The column carries a wafer robot's arm up and down, and hides its cables. Heights are in mm from its lower face; angles are about its axis.

- Below, a shelf with a pilot 113.85 in diameter and 4 high; twelve M4 screws on a 121 circle from 0 degrees; a 3 mm dowel on the same circle at 105 degrees, standing 5 high.
- At 540, the arm's head with a spigot 113.85 in diameter and 8 long; twelve M3 screws on a 119.5 circle from 15 degrees; a 3 mm dowel on a 121 circle at 125 degrees, half its 10 mm length in the column.
- The head's cup, 111 in diameter, hangs 35 into the column.
- The column slides through a 132 mm opening without touching.
- The stretched arm tilts it with 43 N m. The wafer is 1,066 out, and may sink 0.1 through the column's bending.
- Leads, vacuum tube and air pass inside.
- ISO class 1; 300 a year.

The hanging cup and the opening leave a ring between 111 and 132 mm. A 6061 tube of 128 mm outside and 112 mm bore uses it well: 2 mm of running gap outside, 0.5 mm round the cup.

Its second moment is 5.45 × 10⁶ mm⁴. Under 43 N m the top tilts by 43,000 × 540 / (69,000 × 5.45 × 10⁶) = 0.00006 rad, which lowers the wafer by 0.07 mm. The tube weighs 4.4 kg.

Drawn tube needs machining only at its ends, in a lathe. Both are faced, and bored to 114 mm for 9 mm, so the neighbours' pilots centre with 0.15 mm of play. That leaves a 7 mm wall, and the lower M4 threads sit in its middle.

Twelve screws at each end spread the load round a thin wall. One small dowel hole per end sets the angle, and is drilled with the threads in a jig.

The model, in build123d:

```python
"""Column."""

import math
from build123d import *

PITCH = {3: 0.5, 4: 0.7, 5: 0.8, 6: 1.0, 8: 1.25, 16: 1.0}  # the M16 is fine
LEAD_IN = 0.4
SMALL_DOWEL = 3
COLUMN_D, COLUMN_BORE, COLUMN_L = 128, 112, 540
REGISTER = 114
REGISTER_L = 9
COLUMN_PCD, HEAD_PCD, COLUMN_SCREWS = 121, 119.5, 12
COLUMN_DOWEL_TURNS = (105, 125)
CLOCK_SET = 5
HIGH = (Align.CENTER, Align.CENTER, Align.MAX)
CUT = Mode.SUBTRACT
UP = (0, 0, 1)
DOWN = (0, 0, -1)


def facing(way, points):
    """Places on a face that looks that way."""
    return [Location(Plane(origin=p, z_dir=way)) for p in points]


def top(points, z):
    return facing(UP, [(x, y, z) for x, y in points])


def under(points, z):
    return facing(DOWN, [(x, y, z) for x, y in points])


def circle_of(diameter, count, first=0, at=(0, 0)):
    angles = [math.radians(first + 360 * k / count) for k in range(count)]
    return [(at[0] + diameter / 2 * math.cos(a), at[1] + diameter / 2 * math.sin(a)) for a in angles]


def hole(places, d, depth):
    with Locations(*places):
        Cylinder(d / 2, depth, align=HIGH, mode=CUT)


def tapped(places, m, depth):
    """A blind thread, with its tap drill three pitches deeper."""
    hole(places, m, depth)
    hole(places, m - PITCH[m], depth + 3 * PITCH[m])


def seat(places, d, depth):
    """A reamed or bored hole with its lead-in."""
    with Locations(*places):
        Cylinder(d / 2, depth, align=HIGH, mode=CUT)
        Cone(d / 2, d / 2 + LEAD_IN, LEAD_IN, align=HIGH, mode=CUT)


def jig_seat(places, d, depth):
    """A blind reamed hole that ends in the drill's point."""
    seat(places, d, depth)
    with Locations(*[place * Pos(0, 0, -depth) for place in places]):
        Cone(0, d / 2, 0.18 * d, align=HIGH, mode=CUT)


def turned(*corners):
    """Revolves a half section about z. Each corner is (diameter, z), with its chamfer as a third size."""
    points = []
    for k, corner in enumerate(corners):
        before, here, after = (Vector(c[0] / 2, c[1]) for c in (corners[k - 1], corner, corners[(k + 1) % len(corners)]))
        points += [here + (p - here).normalized() * corner[2] for p in (before, after)] if len(corner) > 2 else [here]
    revolve(Plane.XZ * Face(Wire.make_polygon(points)), Axis.Z)


HEAD_SCREWS = circle_of(HEAD_PCD, COLUMN_SCREWS, 180 / COLUMN_SCREWS)
SHELF_DOWEL, HEAD_DOWEL = (circle_of(COLUMN_PCD, 1, turn) for turn in COLUMN_DOWEL_TURNS)

with BuildPart() as part:
    turned((COLUMN_BORE, REGISTER_L), (REGISTER, REGISTER_L), (REGISTER, 0, 0.3), (COLUMN_D, 0, 0.3), (COLUMN_D, COLUMN_L, 0.3),
           (REGISTER, COLUMN_L, 0.3), (REGISTER, COLUMN_L - REGISTER_L), (COLUMN_BORE, COLUMN_L - REGISTER_L))
    tapped(under(circle_of(COLUMN_PCD, COLUMN_SCREWS), 0), 4, 11.5)
    tapped(top(HEAD_SCREWS, COLUMN_L), 3, 7.5)
    jig_seat(under(SHELF_DOWEL, 0), SMALL_DOWEL, CLOCK_SET + 1)
    jig_seat(top(HEAD_DOWEL, COLUMN_L), SMALL_DOWEL, CLOCK_SET)

result = part.part
```
